- Front edge of a cabinet's side wall, on the side where the door hangs.
- The wall is veneered MDF, 18 mm thick and 570 mm high. Along its edge runs a centred tongue, 6 mm thick and 5 mm long.
- Two hinges sit on the front edge. Their 3 × 16 mm screws pass a 1.8 mm leaf at 69, 101, 469 and 501 mm above the lower end, 8 mm from the wall's outer face.
- The door weighs about 3.5 kg and its middle is 245 mm from the hinge pins. When it stands square to the cabinet, the upper hinge is pulled straight forward with about 21 N, more if somebody leans on the door.
- Hands and pots brush past the edge.
- 600 a year, for a heated kitchen.

Screws driven into an MDF edge split it and work loose, and here the upper hinge pulls straight out. So the edge is solid mahogany, sawn, grooved and glued to the wall.

It is 570 mm long, 18 mm wide like the wall, and 24 mm deep. The groove takes 5.5 mm of that depth, which leaves 18.5 mm of wood in front of it. The 2 mm pilots go 16 mm deep, so the screws hold in solid wood all the way and never reach the MDF.

The groove is 6.2 mm wide for the 6 mm tongue and 0.5 mm deeper than the tongue is long, so the joint closes on its faces with room for glue. The tongue also lines the strip up with the veneer.

Both front corners are rounded to 1.5 mm for hands and lacquer.

CAD program (FreeCAD, mm):

```python
"""Hinge lipping, lying with its front edge up.

x = 0 is at mid-height, 285 mm from the lower end; the wall's outer face is at y = -9.
"""

import FreeCAD as App
import Part
from FreeCAD import Vector

POST_H = 570
BOARD = 18
LIPPING = 24
EASE = 1.5
TONGUE_T = 6
GROOVE = 5.5
FIT = 0.2
HINGE_Z = 200
LEAF_HOLE = 8
LEAF_PITCH = 32
PILOT_D = 2
PILOT_DEPTH = 16
BOTH = (1, -1)
HINGE_HOLES = [i * HINGE_Z + j * LEAF_PITCH / 2 for i in BOTH for j in BOTH]
LIPPING_PILOTS = [(x, LEAF_HOLE - BOARD / 2) for x in HINGE_HOLES]

groove_w = TONGUE_T + FIT
groove = Part.makeBox(POST_H, groove_w, GROOVE, Vector(-POST_H / 2, -groove_w / 2, 0))

pilots = [
    Part.makeCylinder(PILOT_D / 2, PILOT_DEPTH, Vector(x, y, LIPPING), Vector(0, 0, -1))
    for x, y in LIPPING_PILOTS
]

lipping = Part.makeBox(POST_H, BOARD, LIPPING, Vector(-POST_H / 2, -BOARD / 2, 0))
front_edges = [
    e for e in lipping.Edges
    if e.Length > POST_H / 2 and e.CenterOfMass.z > LIPPING / 2
]
lipping = lipping.makeFillet(EASE, front_edges)

result = lipping.cut([groove] + pilots)
Part.show(result)
```
